- Joins the suction hood to the last ball of a jointed fume arm, and lets it tilt 15 degrees every way and swivel.
- Datum: the ball's centre, z 0, with the hood toward +z; mm.
- Ball: 70.5 across, thin-walled polypropylene. The shoulder below it is a sphere 72.2 across, centred at z -31, and may serve as the stop.
- Hood: its neck has a bore of 66.4 from z 13 to z 19 and is 71 across outside. At z 19 the inside steps out to 67.6 and widens from there.
- The joint must hold by friction and pass 100 m³/h without leaking; keep the way through at least 60 across.
- Users steer the arm by the hood, which puts up to 5 N m through both connections.
- Both go together by hand, without tools.
- Two a machine, 6,000 a year.

Friction and seal both come from a socket that is too small: 69.3 mm inside, over a 70.5 mm ball. It must stretch and keep pulling, so I use polypropylene with a wall of 1.45 mm.

The socket's lip lies 5.4 mm below the ball's centre. There it is 68.4 mm across and holds the ball by 0.43 mm a side once fitted. At that height it also meets the shoulder at 15 degrees of tilt. A lead-in of 1.2 mm helps it over the ball, and a rim 77 mm across stiffens the edge.

At the other end a nipple, 66.8 mm across, sits tight in the hood's neck. Its barb is 67.6 mm across and snaps out just behind the neck at z 19.1. The bore is 62.5 mm at its narrowest.

It is moulded in a split mould, whose slides form the rim and the barb. The core is stripped out of the springy socket.

The part in CadQuery (millimetres):

```python
"""Hood adapter. The arm's last socket, with a barbed nipple that snaps into the hood's neck."""

from math import asin, radians, sin, sqrt
import cadquery as cq

BALL_R, SHOULDER_R, RIM_R, PITCH, TILT = 35, 36.1, 38.5, 31, 15
GRIP = 0.35
SOCKET_R = BALL_R - GRIP
NECK_Z = (SHOULDER_R**2 - BALL_R**2 + PITCH**2) / (2 * PITCH)
LIP_Z = -SOCKET_R * sin(asin((PITCH - NECK_Z) / BALL_R) - radians(TILT))  # meets the shoulder at full tilt
LEAD_IN, RIM_H = 1.2, 1.6
RIM_TOP = LIP_Z - LEAD_IN + RIM_H + 0.6
THROAT_Z = 19
NIPPLE_R, NIPPLE_Z, NIPPLE_GRIP, BEAD = 33.4, 13, 0.2, 0.6


def on_sphere(r, z, centre=0):
    return sqrt(r**2 - (z - centre) ** 2), z


def socket_outline(top):
    """From the socket's inside at the height top, round lip and rim."""
    lip, foot = on_sphere(SOCKET_R, LIP_Z), LIP_Z - LEAD_IN
    return (
        cq.Workplane("XZ")
        .moveTo(*on_sphere(SOCKET_R, top))
        .threePointArc((SOCKET_R, 0), lip)
        .lineTo(lip[0] + LEAD_IN, foot)
        .lineTo(RIM_R, foot)
        .lineTo(RIM_R, foot + RIM_H)
        .lineTo(*on_sphere(SHOULDER_R, RIM_TOP))
    )


top, catch = THROAT_Z + 3, THROAT_Z + 0.1
bore, seat = on_sphere(SOCKET_R, NIPPLE_Z + 2), on_sphere(SHOULDER_R, NIPPLE_Z - 1.5)
result = (
    socket_outline(bore[1])
    .threePointArc((SHOULDER_R, 0), seat)
    .lineTo(seat[0], NIPPLE_Z - 0.1)
    .lineTo(NIPPLE_R, NIPPLE_Z)
    .lineTo(NIPPLE_R, catch)
    .lineTo(NIPPLE_R - NIPPLE_GRIP + BEAD, catch + 0.1)
    .lineTo(NIPPLE_R - 0.5, top)
    .lineTo(bore[0] + 0.1, top)
    .close()
    .revolve(360, (0, 0, 0), (0, 1, 0))
)
```
